- Sets how hard a roller presses on 3 mm welding wire. It houses a spring and the plunger that pushes the roller's lever.
- It turns in a steel lug with an M16 x 1.5 thread, 13 mm long. The lug's near face is 8 mm from the screw's inner end, the datum.
- The spring is 10.5 mm outside and works at 25 mm length, pushing with 212 N, or 265 N one turn further in.
- The plunger's head and stroke, and the 4 mm bush that keeps it in, take the first 9 mm from the inner end. The bush is 11 mm outside and pressed in.
- A hand knob with an M8 thread, 13 mm deep, goes on the outer end.
- Turned by hand in gloves. Metal dust.
- Two in each feeder, 400 a year.

Plunger, bush and spring need 9 + 25 = 34 mm, so the bore is 34 mm deep. It is 11 mm across, which clears the 10.5 mm spring and, reamed at the mouth, holds the bush. One bore diameter serves both.

The M16 x 1.5 part is 36 mm long, which leaves a 2 mm floor behind the spring. 265 N shearing round that floor is about 4 MPa. Between the bore and the thread's root there are still 1.6 mm of wall.

The outer end steps down to an M8 thread 12 mm long, with a relief at the shoulder so that the knob seats against it.

Everything lies on one axis, so it is turned, bored and threaded from free-cutting bar. The zinc is only 5 µm thick, so the threads still fit.

The part in CadQuery (millimetres):

```python
"""Pressure screw. Hollow, for the spring and plunger, and reamed for the bush."""

import cadquery as cq

PRESS_L = 36
PRESS_THREAD = (16, 1.5)
PRESS_BORE = (11, 34)

d, (bore, depth) = PRESS_THREAD[0], PRESS_BORE
edge = 0.3

# M8 end: relief, crest and chamfer
end_d, core, relief, lead = 8, 6.2, 2.5, 0.9
tip = PRESS_L + 12

screw = (
    cq.Workplane("XZ")
    .polyline([
        (bore / 2, edge),
        (bore / 2 + edge, 0),
        (d / 2 - 1, 0),
        (d / 2, 1),
        (d / 2, PRESS_L - 1),
        (d / 2 - 1, PRESS_L),
        (core / 2, PRESS_L),
        (core / 2, PRESS_L + relief),
        (end_d / 2 - edge, PRESS_L + relief),
        (end_d / 2, PRESS_L + relief + edge),
        (end_d / 2, tip - lead),
        (end_d / 2 - lead, tip),
        (0, tip),
        (0, depth),
        (bore / 2, depth),
    ])
    .close()
    .revolve(360, (0, 0), (0, 1))
)

result = screw
```
